A hand-pumped crimping tool needs this poppet to open at 1,050 bar, so that no user can overload the frame. It sits in a 7 mm bore with a flat floor, in which a 1 mm hole with a sharp edge leads to the pressure; from that floor, a spring (4.2 mm inside, 6.6 mm outside) begins 15.3 mm back and pushes with 82 N, and the poppet lifts by up to 1 mm while oil runs past it towards the spring. It must close tightly again each time, in clean hydraulic oil, and 4,000 are made a year.

A cone finds the centre of a small hole by itself, so the poppet can be loose in its bore and still seal. The cone has 60 degrees and a 0.2 mm tip. It meets the edge at 1 mm diameter, where 105 MPa × 0.785 mm² balances the 82 N.

I start from hexagon bar, 6 mm across flats, with the corners turned to 6.6 mm. The corners guide the poppet in the 7 mm bore, and oil passes along the flats through more than 7 mm², against 0.8 mm² in the seat. A round poppet of 6.6 mm would leave only 4.3 mm².

The steel is 42CrMo4, hardened so that the edge doesn't mark the cone, which is then ground. The spring bears on a shoulder 16 mm from the tip, and a 4 mm tail centres it.

The part in OpenSCAD (millimetres):

```openscad
// Safety poppet. The tip of its 60 degree cone is at z = 0. The hexagon's corners guide it, oil passes along the flats, and the tail centres the spring.

$fn = 96;

POPPET_D = 6.6;
POPPET_AF = 6;
POPPET_L = 16;
POPPET_TIP_D = 0.2;
POPPET_TAIL = [4, 4];
POPPET_CONE = [[POPPET_TIP_D, 0], [POPPET_D, (POPPET_D - POPPET_TIP_D) / 2 / tan(30)]];
TAIL_FILLET = 0.2;

tail = POPPET_TAIL[0];
end = POPPET_L + POPPET_TAIL[1];

module hexagon() {
    cylinder(d = POPPET_AF / cos(30), h = end, $fn = 6);
}

module profile() {
    polygon([
        [0, 0],
        [POPPET_CONE[0][0] / 2, POPPET_CONE[0][1]],
        [POPPET_CONE[1][0] / 2, POPPET_CONE[1][1]],
        [POPPET_D / 2, POPPET_L],
        for (a = [270 : -7.5 : 180])
            [tail / 2 + TAIL_FILLET * (1 + cos(a)), POPPET_L + TAIL_FILLET * (1 + sin(a))],
        [tail / 2, end - 0.5],
        [(tail - 1) / 2, end],
        [0, end]
    ]);
}

module poppet() {
    intersection() {
        rotate_extrude() profile();
        hexagon();
    }
}

poppet();
```
